- What it does: carries a bought electric gripper on a robot's wrist, so that the gripper comes off complete with this piece.
- Behind it: a 60 mm disc with a centring boss of 45 mm, 2.5 mm high, and eight M2.5 threads on a 53 mm circle, 17° to either side of the gripper's two square axes. The M2.5 × 6 screws must be reached from the front with the gripper in place.
- In front: a gripper body 46 mm square, with a 16 mm pilot 1.5 mm high and four M3 threads, 7 mm deep, on a 30 mm circle, one on each arm of the square axes. These can only be screwed from behind. The gripper's own lead, 6 mm thick, lies coiled on one flat side under two cable ties.
- Loads: roll torque 3.3 N m; tilt about 1 N m from gripper and part.
- Length available: 12 mm.
- Need: 300 a year, indoors.

The gripper's screws come from behind and the wrist's from the front, so the two sets must not share a circle. The M3 heads sit inside the 45 mm recess; the M2.5 screws stand at the rim. At 17° off the axes their 4.5 mm heads begin 23.1 mm from the centre plane, only 0.1 mm outside the gripper's 23 mm half width, so they just go in past it. Two of the eight lie behind the coiled lead while it is tied down: to reach them, cut its two ties and lift the coil aside.

The piece is turned from 6061-T6: a 60 mm disc, 5 mm thick, with a 40 mm pad standing 5 mm forward. The rear recess is 2.7 mm deep, 0.2 mm more than the boss, so the rim seats first. A 16 mm recess in the pad, 2 mm deep, centres the gripper.

The M3 heads sink 3.2 mm into the 7.3 mm web. The 4.1 mm left lets an M3 × 10 reach 5.9 mm into the gripper.

The model, in build123d:

```python
"""Gripper plate. z points forward, to the gripper, and counts from the wrist's drop plate: this piece's rear face lies at z = 27."""

import math
from build123d import *

DOWN = (Align.CENTER, Align.CENTER, Align.MAX)
CUT = Mode.SUBTRACT
LEAD = 0.3  # lead-in chamfer of seats and spigots
CLEAR = {2: 2.4, 2.5: 2.9, 3: 3.4, 4: 4.5, 5: 5.5, 6: 6.6, 8: 9}
SINK = {2: 4.4, 2.5: 5, 3: 6.2, 4: 7.5, 5: 10, 6: 11, 8: 14}
WASHER = {4: (4.3, 9, 0.8), 5: (5.3, 10, 1), 8: (8.4, 16, 1.6)}  # ISO 7089: bore, outside, thickness
BASE_HEIGHT = 250
LINK1_L, LINK2_L = 230, 180
LINK1_Z, LINK1_T = 90, 20
ROLL_Z = 40
HOME = 180
POSE_J1, POSE_J2, POSE_J3 = -64, 118, -53.5
TIE_TAP = 4
TIE_SCREW_L = 10
TOP_L = 78
DROP_T = 8


class ROLL:
    """Roll drive; z counts forward from the drop plate's front face."""
    table_d, neck, neck_d, bearing_h = 60, 4, 46, 12
    bore, pilot_d, pilot_h, groove, ring_step, ring_to = 23, 26, 1.5, 0, 2, bearing_h
    race_d, race_at, roller = 45.5, 5, 2
    case_pcd, case_screw, case_screw_l, case_sink = 40, 2.5, 12, 3.2
    out_pcd, out_screw, out_screw_l, out_depth, out_sink = 54, 2.5, 8, 6.5, 2.7
    dowel, dowel_l, dowel_in = 3, 6, 3.5
    spigot_d, spigot_out, cup_room, spline_seat, ratio = 33, 1.5, 21.6, -3, 50
    flange_t, adapter_t, plate_t, pad_t, pad = 6, 5, 5, 5, 40
    hub_d, flange_pilot_h = 21, 1.5
    rim_r, rim_angle, rim_screw, rim_screw_l, rim_sink = 26.5, 17, 2.5, 6, 2.7
    centre_d, centre_h, adapter_bore, seam = 45, 2.5, 12, 0.2
    block, block_l, block_r, block_pitch, block_screw_l, block_sink, block_window, window_at = 40, 20, 4, 32, 20, 5.5, (7, 26, 4), -17
    coupling_d, coupling_at, coupling_l, set_screw, set_screw_at, flat, flat_l = 10.5, -24, 13.9, 2.5, -18.5, 0.3, 3
    ball, ball_at, coupling_room, key_way, motor_play = 688, -16, 13.5, 3, 0.2


ROLL.flange_at = ROLL.neck + ROLL.bearing_h
ROLL.adapter_at = ROLL.flange_at + ROLL.flange_t
ROLL.plate_at = ROLL.adapter_at + ROLL.adapter_t
ROLL.motor_at = -DROP_T - ROLL.block_l
ROLL.case_seat = ROLL.flange_at + DROP_T - ROLL.case_sink
ISO_BOSS_H = 3
ROLL.tool_at = ROLL.adapter_at + ISO_BOSS_H
ROLL.centre_at = ROLL.plate_at + ROLL.centre_h


class GRIP:
    """Electric gripper, in the roll drive's coordinates: x across, y up."""
    side, corner, case_l, plate_t, cover_l = 46, 3, 51, 6, 12
    screw_pitch, screw, screw_l, sink, pilot, pilot_h = 30, 3, 10, 3.2, 16, 1.5
    pads, pad_y, pad_w, holes = (58, 84), 17, 10, (63, 72, 81)
    cover_screws, cover_screw, cover_screw_l, notch_r, notch_depth = [(-19.5, 19.5), (19.5, -19.5)], 2, 14, 2.5, 2
    hank, hank_at = (44, 30), 69  # the gripper's own lead, coiled under the ties
    room_d, shaft, module, teeth, ratio, rack_l, rack_t, rack_back = 27, 3, 0.5, 32, 5, 29, 7, 16
    slot_x, slider, tab_x, tab_h, tab_out = (1, 20), (-4, 9.5), (10, 18), 8, 12
    close, open, plug_at, plug_up = 5, 7.5, 80, 2.5


GRIP.at = ROLL.plate_at + ROLL.plate_t + ROLL.pad_t
GRIP.plate_at = GRIP.at + GRIP.case_l
GRIP.cover_at = GRIP.plate_at + GRIP.plate_t
GRIP.front = GRIP.cover_at + GRIP.cover_l
BENCH_T = 10


class BASE_CLIP:
    """Cable clip at the robot's base; it does not shape this plate."""
    d, wide, band, liner, bend, hole, reach, end = 15, 12, 0.8, 1.5, 1.5, 5.3, 14.5, 20.5
    liner_w, liner_run, liner_arc = 14.4, 6.7, 293
    at, turn, screw, screw_l, spacer = (4, -46), 180, 5, 20, (5.3, 10, 10)


class LINK_CLIP:
    """Cable clip on the robot's arm; it does not shape this plate."""
    d, wide, band, liner, bend, hole, reach, end = 7, 10, 1.2, 0, 1, 4.4, 11.5, 16.5
    at, turn, screw, screw_l = (70, 30), -90, TIE_TAP, TIE_SCREW_L


for C in (BASE_CLIP, LINK_CLIP):
    C.axis_z, C.legs_h = C.d / 2 + C.liner + C.band, 2 * C.band + 0.2
    C.screw_at = (C.at[0] + C.reach * round(math.cos(math.radians(C.turn))), C.at[1] + C.reach * round(math.sin(math.radians(C.turn))))


def ring_of(pcd, count, start=0):
    return [(pcd / 2 * math.cos(math.radians(start + k * 360 / count)), pcd / 2 * math.sin(math.radians(start + k * 360 / count))) for k in range(count)]


def from_above(spots, z):
    return [Pos(x, y, z) for x, y in spots]


def from_below(spots, z):
    return [Pos(x, y, z) * Rot(180, 0, 0) for x, y in spots]


def drill(places, d, depth):
    with Locations(*places):
        Cylinder(d / 2, depth, align=DOWN, mode=CUT)


def counterbore(places, m, through, sink):
    drill(places, CLEAR[m], through)
    drill(places, SINK[m], sink)


def turn(points, mode=Mode.ADD, x=0, z=0):
    """Revolves (radius, height) points about an upright axis through x."""
    with BuildSketch(Plane.XZ) as section:
        with BuildLine():
            Polyline(*[(x + r, z + h) for r, h in points], close=True)
        make_face()
    revolve(section.sketch, Axis((x, 0, 0), (0, 0, 1)), mode=mode)


RIM_SCREWS = [p for s in (1, -1) for p in ring_of(2 * ROLL.rim_r, 4, s * ROLL.rim_angle)]


def disc_rim(low, high):
    r = ROLL.table_d / 2
    return [(r - LEAD, low), (r, low + LEAD), (r, high - LEAD), (r - LEAD, high)]


def recess(d, face, depth):
    """A centring bore in a front face, from its mouth to its floor; with a negative depth it lies in a rear face."""
    return [(d / 2 + LEAD, face), (d / 2, face - math.copysign(LEAD, depth)), (d / 2, face - depth)]


PLATE_FLOOR = ROLL.centre_at + ROLL.seam


def plate_seat():
    return recess(ROLL.centre_d, ROLL.plate_at, ROLL.plate_at - PLATE_FLOOR)


def plate_outside():
    front = ROLL.plate_at + ROLL.plate_t
    return [*disc_rim(ROLL.plate_at, front), (ROLL.pad / 2, front), (ROLL.pad / 2, GRIP.at - LEAD), (ROLL.pad / 2 - LEAD, GRIP.at)]


GRIP_SCREWS = ring_of(GRIP.screw_pitch, 4)


def frame(origin, x_dir, z_dir):
    return Plane(origin, x_dir=x_dir, z_dir=z_dir).location


BASE = Pos(0, 0, BENCH_T + BASE_HEIGHT)
LINK1 = BASE * Rot(0, 0, HOME + POSE_J1)
LINK2 = LINK1 * Pos(LINK1_L, 0, 0) * Rot(0, 0, POSE_J2)
WRIST = LINK2 * Pos(LINK2_L, 0, 0) * Rot(0, 0, POSE_J3)
TOOL = WRIST * frame((TOP_L + DROP_T, 0, ROLL_Z), (0, 1, 0), (1, 0, 0))
ROLL.rotor_place = TOOL * Pos(0, 0, ROLL.motor_at)
ROLL.motor_place = ROLL.rotor_place * Rot(0, 0, 180)
ROLL.ball_place = TOOL * Pos(0, 0, ROLL.ball_at)
ROLL.table = TOOL * Pos(0, 0, ROLL.flange_at)
GRIP.plug = TOOL * frame((0, GRIP.side / 2 + GRIP.plug_up, GRIP.plug_at), (0, 0, -1), (0, 1, 0))
for C, face in ((BASE_CLIP, BASE * Pos(0, 0, BASE_CLIP.spacer[2])), (LINK_CLIP, LINK1 * Pos(0, 0, LINK1_Z + LINK1_T))):
    C.place = face * Pos(*C.at) * Rot(0, 0, C.turn)
    C.washer_place = C.place * Pos(C.reach, 0, C.legs_h)
    C.screw_place = C.washer_place * Pos(0, 0, WASHER[C.screw][2])

with BuildPart() as plate:
    turn([(0, PLATE_FLOOR), *plate_seat()[::-1], *plate_outside(), *recess(GRIP.pilot, GRIP.at, GRIP.pilot_h + 0.5), (0, GRIP.at - GRIP.pilot_h - 0.5)])
    counterbore(from_above(RIM_SCREWS, ROLL.plate_at + ROLL.plate_t), ROLL.rim_screw, ROLL.plate_t, ROLL.rim_sink)
    counterbore(from_below(GRIP_SCREWS, PLATE_FLOOR), GRIP.screw, GRIP.at - PLATE_FLOOR, GRIP.sink)

result = plate.part
```
